Front half of a connector housing on a pole; 600 a year. Datum: the vertical pole's axis, x right, y up, z to the user.

- Pole: 38.1 mm, passes through top and bottom.
- Rear half: meets it at z = 0, 223 × 130 mm, ends bowed by 11 mm, with a 2 mm lip.
- Bush: 12 mm groove, in the bottom joint at x = -36.
- Faceplate: 195.2 × 95.2 × 1 mm, ends bowed by 11 mm, corners R 7.6, back at z = 87. Round fittings: 8 mm at (±20, 31) and (±13.5, 0), 16 mm at (±20, -31), 10 mm at (64.5, 31). Snap-ins: 13 × 19.2 at (64.5, 0), 12.4 × 11.4 at (64.5, -31), 44.4 × 70.4 at (-62.5, 0); their catches stand out 0.6 mm.
- Posts: M4 studs, 8 mm long, at (±87, ±45), from z = 73; 57 N each.

Wiped with disinfectant. Screened inside.

Recess, bosses, openings and a bowed outline in one light piece call for injection moulding, even at 600 a year. I use flame-retardant PC-ABS with a 2.5 mm wall, and conductive paint inside for the screen.

The sides draw in toward the front, so the shell leaves the mould. The front is at z = 90, so the faceplate lies sunk in its recess, backed by a 2.5 mm floor. Round openings have 0.2 mm of play. The snap-ins' openings are 3 mm larger than their cut-outs: 1.5 mm a side lets the catches grip the thin plate alone.

Four 9 mm bosses reach back to z = 73. Each takes an M4 × 6 heat-set insert, and the hole runs on for the stud's end, so the push goes straight into the posts. The bosses join the front wall, whose inside is at z = 87.5. Each stands out up to 1.25 mm past the recess's floor at its corner; if it ended level with the faceplate's back, at z = 87, it would leave a slit 0.5 mm high there, which the core can't form and still draw out.

Pole and bush pass through half-round notches, 38.7 and 12.2 mm across. They open at the joint, so no slide is needed. A rebate 2.2 mm deep takes the rear half's lip.

The model, in CadQuery:

```python
"""Front shell."""

import cadquery as cq

NIPPLE_M = 8
POLE_D = 38.1
FRONT_ROWS = [(0, 111.5, 65), (28, 110.7, 63.8), (58, 109.2, 61.4), (90, 106.5, 57.5)]  # z, half width, half height
PANEL_BOW, PANEL_CORNER, PANEL_EDGE_R = 11, 16, 5
SHELL_WALL, SHELL_LIP, SHELL_DRAFT = 2.5, 2, 1
FACE_HALF = (98, 48)
FACE_Z = 87
FACE_BACK = FACE_Z - SHELL_WALL
SMALL_PORTS = [(-20, 31), (20, 31)]
CUFF_PORTS = [(-13.5, 0), (13.5, 0)]
PRESSURE_PORTS, PRESSURE_M = [(-20, -31), (20, -31)], 16
LAMP_AT, LAMP_M = (64.5, 31), 10
ROCKER_AT, ROCKER_CUT = (64.5, 0), (13, 19.2)
FIBRE_AT, FIBRE_CUT = (64.5, -31), (12.4, 11.4)
TRAP_AT = (-62.5, 0)
TRAP_CUT = (44.4, 70.4)
EXHAUST_X, EXHAUST_BUSH = -36, (17, 12)
YOKES = (-45, 45)
PANEL_POST_X = 87
PANEL_POST_Z = 73
PANEL_POSTS = [(s * PANEL_POST_X, y) for s in (-1, 1) for y in YOKES]


def discs(plane, d, places):
    return plane.pushPoints(places).circle(d / 2)


def front(y):
    """A plane for sketches in x and z; it extrudes toward -y."""
    return cq.Workplane("XZ", origin=(0, y, 0))


def level(z):
    return cq.Workplane("XY", origin=(0, 0, z))


def panel_outline(half_w, half_h, corner):
    """Straight above and below, bowed at the ends."""
    x = half_w - PANEL_BOW
    return (
        cq.Sketch()
        .segment((-x, -half_h), (x, -half_h))
        .arc((x, -half_h), (half_w, 0), (x, half_h))
        .segment((x, half_h), (-x, half_h))
        .arc((-x, half_h), (-half_w, 0), (-x, -half_h))
        .assemble()
        .vertices()
        .fillet(corner)
    )


def face_outline(grow=0):
    return panel_outline(FACE_HALF[0] + grow, FACE_HALF[1] + grow, PANEL_CORNER - 8 + grow)


def shell_body(wall=0):
    """The outside of the front shell, or with a wall the room inside it."""
    outlines = [
        panel_outline(w - wall, h - wall, PANEL_CORNER - wall).moved(
            cq.Location((0, 0, z - wall * (z == FRONT_ROWS[-1][0])))
        )
        for z, w, h in FRONT_ROWS
    ]
    return cq.Workplane("XY").placeSketch(*outlines).loft().faces(">Z").edges().fillet(PANEL_EDGE_R - wall)


def shell_rim(inset):
    return panel_outline(FRONT_ROWS[0][1] - inset, FRONT_ROWS[0][2] - inset, PANEL_CORNER - inset)


def shell_notches():
    """Where the pole and the exhaust bush pass between the shells."""
    top, bottom = FRONT_ROWS[0][2] + 5, 10 - FRONT_ROWS[0][2]
    return (
        discs(front(top), POLE_D + 0.6, [(0, 0)]).extrude(15)
        .union(discs(front(bottom), POLE_D + 0.6, [(0, 0)]).extrude(15))
        .union(discs(front(bottom), EXHAUST_BUSH[1] + 0.2, [(EXHAUST_X, 0)]).extrude(15))
    )


def face_holes(spare=0):
    """The openings of the faceplate; with spare, those of the shell behind it, which leave the catches room."""
    holes = (
        discs(level(FACE_BACK), NIPPLE_M + 0.2, SMALL_PORTS + CUFF_PORTS).extrude(SHELL_WALL)
        .union(discs(level(FACE_BACK), PRESSURE_M + 0.2, PRESSURE_PORTS).extrude(SHELL_WALL))
        .union(discs(level(FACE_BACK), LAMP_M + 0.2, [LAMP_AT]).extrude(SHELL_WALL))
    )
    for at, (w, h) in ((ROCKER_AT, ROCKER_CUT), (FIBRE_AT, FIBRE_CUT), (TRAP_AT, TRAP_CUT)):
        holes = holes.union(
            level(FACE_BACK)
            .center(*at)
            .rect(w + spare, h + spare)
            .extrude(SHELL_WALL)
            .edges("|Z")
            .fillet(0.3 + spare / 2)
        )
    return holes


def front_shell_room():
    recess = level(FACE_BACK).placeSketch(face_outline(SHELL_WALL - 0.3)).extrude(2 * SHELL_WALL, taper=-SHELL_DRAFT)
    # the rebate for the rear shell's lip
    rebate = level(0).placeSketch(shell_rim(SHELL_WALL / 2 - 0.05)).extrude(SHELL_LIP + 0.2, taper=3)
    # right into the front wall, so that no slit is left beside the recess
    posts = discs(level(PANEL_POST_Z), 9, PANEL_POSTS).extrude(FRONT_ROWS[-1][0] - PANEL_POST_Z, taper=-SHELL_DRAFT)
    # for a heat-set insert M4 x 6
    inserts = discs(level(PANEL_POST_Z), 5, PANEL_POSTS).extrude(6)
    bores = discs(level(PANEL_POST_Z + 6), 4.6, PANEL_POSTS).extrude(FACE_BACK - PANEL_POST_Z - 6, taper=SHELL_DRAFT)
    return shell_body(SHELL_WALL).cut(recess).union(rebate).cut(posts).union(inserts).union(bores)


def front_shell_openings():
    return level(FACE_Z).placeSketch(face_outline()).extrude(2 * SHELL_WALL, taper=-5).union(face_holes(3))


result = shell_body().cut(front_shell_room()).cut(front_shell_openings()).cut(shell_notches())
```
